- Torso of a small seated figure that rides in the nose of an RC helicopter. Its front shows between the open sides of a jacket.
- Datum: the middle of the seat; x forward, z up, in mm.
- Below: the trousers end flat at z 16, with a round spigot 16 across and 2 high, centred at x 2.
- Above z 28 a separate jacket goes over it, 36 across its outside at z 34.5.
- The head, a ball of about 20, hangs forward at x 24, z 46, and must not touch it.
- Glued and painted; it carries only the parts above it.
- Weight in the nose should stay low. One a year.

A paunchy rider wants a round belly, so the body is an egg 32 mm across and 30 high, centred at z = 27 and cut flat at z = 16 to sit on the trousers. It stays inside the jacket and short of the head.

Solid, it would weigh about 15 g. I print it in PA12 powder as a shell with a 1.5 mm wall, which brings it to about 4 g. The open bottom lets the loose powder out.

Round that opening a ring stands 2.5 mm high inside, bored 16.2 mm. It slips over the spigot with 0.1 mm all round for glue. The bore is open above, so the flat faces meet first and the waist shows no gap. The shape has no undercut that matters to the printer, and paint covers the grain.

The part in FreeCAD (millimetres):

```python
"""Figure shirt."""

import math
import FreeCAD as App
import Part
from FreeCAD import Vector

Z = Vector(0, 0, 1)
GLUE_GAP = 0.1
SHIRT = (Vector(3, 0, 27), 16, 15)
HEAD = (Vector(24, 0, 46), 9.5, 10.5)
HEAD_AXIS = Vector(1, 0, 0.5)
WAIST_Z = 16
WAIST_SPIGOT = 16
FIGURE_WALL = 1.5


def rod(a, b, d):
    return Part.makeCylinder(d / 2, (b - a).Length, a, b - a)


def egg(centre, across, along, axis=Z, grow=0.0):
    side = Vector(across + grow, 0, 0)
    top = Vector(0, 0, along + grow)
    # Part.Ellipse takes the end of the longer half-axis first
    if across >= along:
        arc = Part.Ellipse(side, top, Vector()).toShape(-math.pi / 2, math.pi / 2)
    else:
        arc = Part.Ellipse(top, side, Vector()).toShape(0, math.pi)
    line = Part.LineSegment(top, -top).toShape()
    solid = Part.Face(Part.Wire([arc, line])).revolve(Vector(), Z, 360)
    solid.Placement = App.Placement(centre, App.Rotation(Z, axis))
    return solid


HEAD_WAY = Vector(HEAD_AXIS).normalize()


def head_room():
    room = egg(*HEAD, axis=HEAD_WAY, grow=GLUE_GAP)
    way_in = rod(HEAD[0], HEAD[0] + HEAD_WAY * 15, 2 * (HEAD[1] + GLUE_GAP + 0.05))
    return room, way_in


waist = Vector(2, 0, WAIST_Z)
waist_top = Vector(2, 0, WAIST_Z + 2.5)

shirt = egg(*SHIRT).cut(egg(*SHIRT, grow=-FIGURE_WALL))
shirt = shirt.cut(Part.makeBox(50, 50, WAIST_Z, Vector(-25, -25, 0)))
shirt = shirt.fuse(rod(waist, waist_top, WAIST_SPIGOT + 3)).removeSplitter()
shirt = shirt.cut(rod(waist, waist_top, WAIST_SPIGOT + 2 * GLUE_GAP))
for tool in head_room():
    shirt = shirt.cut(tool)

result = shirt.removeSplitter()
Part.show(result)
```
